We need 400 a year of the plate that shuts a rod seal into the underside of a cryocooler's drive housing. The housing's flat face is the datum. A 16 mm pocket in it holds the seal round a 9.94 mm rod, and M3 threads 7.5 mm deep lie on a 24 mm circle at 60°, 180° and 300°. A helium channel opens in the same face at 0°, from 19 mm off the rod's axis outward, and must stay free. The displacer's lid rises to 6.5 mm from the datum on every stroke, so plate and fixings together have to stay short of that. Gas pressure pushes the seal into its pocket; the plate feels only the drag of the rod. It works in dry helium.

With only the drag of a small seal to hold, the plate can be thin, and height decides it. A 2 mm plate, a 0.45 mm lock washer and a 3 mm M3 head add up to 5.45 mm, which leaves the lid 1.05 mm.

The 11 mm hole clears the rod by 0.5 mm a side and still covers the outer 2.5 mm of the pocket all round. The outside is 33 mm. That leaves 2.8 mm of metal beyond the 3.4 mm screw holes and stays 2.5 mm short of the gas channel.

It is a flat ring with three holes, so it is laser cut from 304 sheet and tumbled to take off the burrs. No face needs machining, because the seal has play behind the plate and the plate itself seals nothing.

The part in CadQuery (millimetres):

```python
"""Seal retainer."""

import cadquery as cq

CLEAR = {3: 3.4, 4: 4.5, 5: 5.5, 6: 6.6}
ROD_HOLE = 11
RETAINER_D, RETAINER_T, RETAINER_PCD = 33, 2, 24

inner = ROD_HOLE
outer = RETAINER_D
thickness = RETAINER_T
m = 3

result = (
    cq.Workplane("XY")
    .circle(outer / 2)
    .circle(inner / 2)
    .extrude(thickness)
    .faces(">Z")
    .workplane(origin=(0, 0, thickness))
    .polarArray(RETAINER_PCD / 2, 60, 360, 3)
    .hole(CLEAR[m])
)
```
